A ducted propeller runs wet on a fixed stainless cup and is driven by magnets through the cup's wall. This part carries the mouth of the propeller's hub.
- Datum: the fore face of the cup's flange. A land of 23.85 mm diameter runs from 0 to 6 mm ahead of it.
- The nylon hub has a 34 mm bore that opens at 2 mm. A magnet ring, 23 mm inside, fills that bore from 7 mm on, round a cup of 22 mm. The two must never touch.
- The part turns with the hub at 3,600 rpm, both ways. Side load: allow 11 N, a tenth of the thrust.
- Lubricated only by sea or fresh water, which may carry grit.
- 96 a year.

Water is the only lubricant, at π × 0.0239 × 60 = 4.5 m/s, so I choose phenolic laminate, turned and bored in one chucking so that both diameters are true. Between the chamfers 3.4 mm bear on the land, so the pressure is only 11 / (24 × 3.4) = 0.13 MPa.

The ring is 5 mm long and fills the hub from its mouth to the magnet. Its outside is 34.08 mm, a press fit in the 34 mm bore, with a chamfer to start it. The bore is 24 mm, which gives 0.15 mm of play as made. At least 0.7 mm can then wear away on the diameter before the magnet reaches the cup.

Three half-round flutes, 3 mm across, run through the bore. They feed water to the land and let grit out.

CAD program (CadQuery, mm):

```python
"""Hub bush. Carries the hub's mouth on the cup's raised land; its flutes let water and grit through.
Z runs ahead, and the fore face of the cup's flange lies at z = 237."""

from math import cos, radians, sin
import cadquery as cq

LEAD = 0.5  # lead-in chamfer
HUB_AT = 239
MAGNET_D = 34
MAGNET_AT = 244
HUB_BUSH_BORE = 24
FLUTE_D = 3
SPOKES = (60, 180, 300)


def polar(r, angle):
    return r * cos(radians(angle)), r * sin(radians(angle))


bush = (
    cq.Workplane("XY", origin=(0, 0, HUB_AT))
    .circle(MAGNET_D / 2 + 0.04)
    .circle(HUB_BUSH_BORE / 2)
    .extrude(MAGNET_AT - HUB_AT)
    .faces(">Z")
    .edges(cq.selectors.RadiusNthSelector(-1))
    .chamfer(LEAD)
    .edges(cq.selectors.RadiusNthSelector(0))
    .chamfer(0.3)
)

flutes = (
    cq.Workplane("XY", origin=(0, 0, HUB_AT))
    .pushPoints([polar(HUB_BUSH_BORE / 2, a) for a in SPOKES])
    .circle(FLUTE_D / 2)
    .extrude(MAGNET_AT - HUB_AT)
)

result = bush.cut(flutes)
```
